Behind and above the plate of a pH robot, one piece must close the recess between two columns 260 mm apart, so that splashes of salt solution don't reach the electronics over it; 60 are needed a year. With y from the base's front and z from the deck, it is fixed from the rear to M3 threads at x ±134, z 19, 94 and 169, on column flanges whose rear face is at y 252.8; the front opening ends at z 183, a beam hangs at z 186 from y 182 to 190, and a carriage whose back is at y 170.5 runs across ahead. A 110 mm lamp hangs in the recess at x 6, y 230, on two M3 screws 96 apart, with its lead going up between them.

Rear wall and ceiling are one sheet with a single bend, so no seam lies under the electronics. It is DC01 steel, 1.2 mm, laser-cut, folded and powder coated white. The coat is what protects the steel from salt, so chips need touching up.

The ceiling's underside is at z 183, level with the front opening, and its top passes 1.8 mm under the beam. It ends at y 173, 2.5 mm behind the running carriage. That leaves an open slot, but ahead of the electronics.

The folded part is 259 mm wide and drops between the columns with 0.5 mm at each side. Behind them the wall widens to 284 mm; these wings cover the flanges and take the six screws. They stop short of the bend, so that the wide part stays flat.

Two 4.2 mm holes take clinch nuts for the lamp, because 1.2 mm is too thin for a thread, and a 6 mm hole passes its lead.

CAD program (CadQuery, mm):

```python
"""Recess wall."""

import cadquery as cq

CLEARANCE = {2: 2.4, 2.5: 2.9, 3: 3.4, 4: 4.5, 5: 5.5, 6: 6.6}
CLINCH_HOLE = 4.2
BASE_D = 254
FOOT_H = 27
BAR_T = 5
SKIRT_Z = FOOT_H + BAR_T
SKIRT_H = 53
DECK_T = 6
DECK_UNDER = SKIRT_Z + SKIRT_H
DECK_Z = DECK_UNDER + DECK_T
RECESS_W, RECESS_Z = 260, 274
PANEL_T, PANEL_R, PANEL_W = 1.2, 1.2, 284
CEILING_Y = 173  # the X carriage hangs through the slot ahead of this edge
FRAME_T = 8
FRAME_X = RECESS_W / 2 + FRAME_T / 2
WALL_SCREW_ZS = (110, 185, 260)
LIGHT_AT = (6, 230)
LIGHT_PITCH = 96

SHELL_REAR = BASE_D - PANEL_T
LIGHT_SCREWS = [(LIGHT_AT[0] + s * LIGHT_PITCH / 2, LIGHT_AT[1]) for s in (-1, 1)]
CEILING_HALF, CEILING_TOP = RECESS_W / 2 - 0.5, RECESS_Z + PANEL_T - DECK_Z
WING_TOP = CEILING_TOP - PANEL_T - PANEL_R - 2
BEND_R = PANEL_R + PANEL_T

wall = (
    cq.Workplane("YZ")
    .moveTo(BASE_D, 0)
    .lineTo(BASE_D, CEILING_TOP - BEND_R)
    .tangentArcPoint((-BEND_R, BEND_R))
    .lineTo(CEILING_Y, CEILING_TOP)
    .lineTo(CEILING_Y, CEILING_TOP - PANEL_T)
    .lineTo(SHELL_REAR - PANEL_R, CEILING_TOP - PANEL_T)
    .tangentArcPoint((PANEL_R, -PANEL_R))
    .lineTo(SHELL_REAR, 0)
    .close()
    .extrude(CEILING_HALF, both=True)
)

wings = (
    cq.Workplane("XY")
    .box(PANEL_W, PANEL_T, WING_TOP, centered=(True, False, False))
    .translate((0, SHELL_REAR, 0))
)

wall_screws = (
    cq.Workplane("XZ", origin=(0, BASE_D, 0))
    .pushPoints([(s * FRAME_X, z - DECK_Z) for s in (-1, 1) for z in WALL_SCREW_ZS])
    .circle(CLEARANCE[3] / 2)
    .extrude(PANEL_T)
)

ceiling = cq.Workplane("XY", origin=(0, 0, CEILING_TOP))
light_screws = ceiling.pushPoints(LIGHT_SCREWS).circle(CLINCH_HOLE / 2).extrude(-PANEL_T)
light_cable = ceiling.pushPoints([LIGHT_AT]).circle(6 / 2).extrude(-PANEL_T)

result = wall.union(wings).cut(wall_screws).cut(light_screws).cut(light_cable)
```
